When a pool cleaner nudges its way to the pool wall, its upper end should roll along the wall and not butt against it. The rolling part sits round the hose spigot.

- Journal: the spigot is 40.3 mm across at the lower end of the space and 40 mm at the upper.
- Space along the journal: 16 mm, between a nut 63 mm across and a hose cuff 46 mm across. Both may turn against it.
- It must meet the wall before nut and hose do: at least 250 mm across, and 350 mm at most.
- Side load at the edge: 20 N anywhere. The spigot leans at 45° to the floor, so the wall pushes at 45° to the wheel's plane.
- Water should pass through it easily, and it should weigh next to nothing when submerged, since it sits at the top of a balanced machine.
- No lubrication; sand and chlorinated water, full sun.
- 30,000 a year.

HDPE answers three of the demands at once: it slides on the spigot without grease, stands chlorine and is slightly lighter than water. Full sun makes plain HDPE brittle, so the grade must be UV-stabilised. Injection moulding makes hub, spokes and rim in one shot.

The hub is 15 mm long in the 16 mm space. Its bore, 41.4 mm at the lower end and 41 mm at the upper, leaves 0.5 to 0.6 mm a side, enough for sand to wash through.

At 285 mm across, the rim is an ellipse of 6.6 × 7.2 mm. Eight spokes hold it, so a span is π × 278 / 8 = 109 mm. Treated as a beam fixed at both ends, 20 N gives 0.27 N m, or about 9 MPa. Four spokes would double that.

Eight spokes would crowd a 49 mm hub, so only four start there; the other four start from a middle ring of 156 mm. Ring and spokes are 6 mm wide, open enough for water to pass. The corners of the openings are rounded by 8 to 13 mm, which spreads the stress where spokes meet rings.

The load across the wheel's plane sets the depth of the spokes. There the wall pushes with 14 N on a lever of 118 mm to the hub, which gives 1.7 N m. Were the spokes only 6 mm deep, then even if the rings led half of that to other spokes, the nearest would see about 32 MPa, and HDPE yields at about 25 MPa. So the spokes are 14 mm deep along the axle at the hub, 10 mm at the middle ring and 6 mm at the rim, and the middle ring is 10 mm deep; a single spoke then bears it all at about 11 MPa. The spokes stay 0.5 mm behind the hub's ends, so that they don't rub on the nut, which is wider than the hub. The added depth leaves the openings as wide, and it floats.

CAD program (FreeCAD, mm):

```python
"""Deflector wheel."""

import math

import FreeCAD as App
import Part
from FreeCAD import Vector

JOURNAL_D = 40  # the spigot under nut and wheel; its end stops the cuff clear of the wheel
WHEEL_D = 285
MID_RING_D = 156
RIM, LATTICE, SPOKES = (6.6, 7.2), (6, 14, 6), 8  # the lattice's width, and its depth along the axle at the hub and at the rim
LATTICE_EDGE_R, INNER_LOOP_R, OUTER_LOOP_R = 2.4, 13, 8  # the edges of middle ring and spokes, and the corners of the openings
WHEEL_HUB_D, WHEEL_HUB_L, WHEEL_PLAY = 49, 15, 0.5

ORIGIN, AXLE = Vector(0, 0, 0), Vector(0, 0, 1)


def revolve_polygon(points):
    """Turn a closed profile of (radius, height) points about the axle."""
    corners = [Vector(r, 0, z) for r, z in points]
    return Part.Face(Part.makePolygon(corners + corners[:1])).revolve(ORIGIN, AXLE, 360)


def make_loop(inner_r, outer_r, side, corner_r, half_angle, z):
    """Outline of an opening between two spokes, symmetric about +x; side is half a spoke's width."""

    def polar(r, angle, centre=Vector(0, 0, z)):
        return centre + Vector(r * math.cos(angle), r * math.sin(angle), 0)

    inner_a = half_angle - math.asin((side + corner_r) / (inner_r + corner_r))
    outer_a = half_angle - math.asin((side + corner_r) / (outer_r - corner_r))
    inner_c = polar(inner_r + corner_r, inner_a)
    outer_c = polar(outer_r - corner_r, outer_a)
    across = half_angle + math.pi / 2  # from a corner's centre square to the spoke

    # From the middle of the outer arc along the spoke to the middle of the inner arc
    upper = [
        polar(outer_r, 0),
        polar(outer_r, outer_a),
        polar(corner_r, (outer_a + across) / 2, outer_c),
        polar(corner_r, across, outer_c),
        polar(corner_r, across, inner_c),
        polar(corner_r, (across + inner_a + math.pi) / 2, inner_c),
        polar(inner_r, inner_a),
        polar(inner_r, 0),
    ]
    lower = [Vector(p.x, -p.y, p.z) for p in upper]
    curves = [
        Part.Arc(lower[1], upper[0], upper[1]),
        Part.Arc(upper[1], upper[2], upper[3]),
        Part.LineSegment(upper[3], upper[4]),
        Part.Arc(upper[4], upper[5], upper[6]),
        Part.Arc(upper[6], upper[7], lower[6]),
        Part.Arc(lower[6], lower[5], lower[4]),
        Part.LineSegment(lower[4], lower[3]),
        Part.Arc(lower[3], lower[2], lower[1]),
    ]
    return Part.Wire([curve.toShape() for curve in curves])


def make_deflector_wheel():
    rim_r, mid_r, hub_r = (WHEEL_D - RIM[0]) / 2, MID_RING_D / 2, WHEEL_HUB_D / 2
    bore_r, half = JOURNAL_D / 2 + WHEEL_PLAY, WHEEL_HUB_L / 2
    width, hub_depth, rim_depth = LATTICE

    # Every second spoke runs from the hub, the others from the middle ring; they blend into rounded loops
    draft = half * math.tan(math.radians(2))
    openings = []
    for count, inner_r, outer_r, corner_r in (
        (SPOKES // 2, hub_r + 1, mid_r - width / 2, INNER_LOOP_R),
        (SPOKES, mid_r + width / 2, WHEEL_D / 2 - RIM[0] - 0.2, OUTER_LOOP_R),
    ):
        bottom = make_loop(inner_r, outer_r, width / 2, corner_r, math.pi / count, 0)
        top = make_loop(inner_r - draft, outer_r + draft, width / 2 - draft, corner_r + draft, math.pi / count, half)
        opening = Part.makeLoft([bottom, top], True, True)
        openings += [opening.rotated(ORIGIN, AXLE, (i + 0.5) * 360 / count) for i in range(count)]

    # Deepest at the hub, where the wall's push across the wheel bends the spokes most; sunk into the hub
    lattice = revolve_polygon([(hub_r - 2.5, 0), (rim_r, 0), (rim_r, rim_depth / 2), (hub_r - 2.5, hub_depth / 2)])
    lattice = lattice.cut(openings)
    # The openings' upper edges lie between the heights of the lattice's outer and inner ends
    loop_edges = [
        e for e in lattice.Edges
        if all(rim_depth / 2 + 0.05 < v.Z < hub_depth / 2 - 0.05 for v in e.Vertexes)
    ]
    lattice = lattice.makeFillet(LATTICE_EDGE_R, loop_edges)
    lattice = lattice.fuse(lattice.mirror(ORIGIN, AXLE))

    hub = revolve_polygon([
        (bore_r + 0.2, 0.5 - half), (bore_r + 0.7, -half), (hub_r - 0.3, -half),
        (hub_r, 0), (hub_r - 0.3, half), (bore_r, half),
    ])
    ellipse = Part.Ellipse(Vector(rim_r, 0, RIM[1] / 2), Vector(rim_r + RIM[0] / 2, 0, 0), Vector(rim_r, 0, 0))
    rim = Part.Face(Part.Wire([ellipse.toShape()])).revolve(ORIGIN, AXLE, 360)
    return lattice.fuse([hub, rim])


result = make_deflector_wheel()
Part.show(result)
```
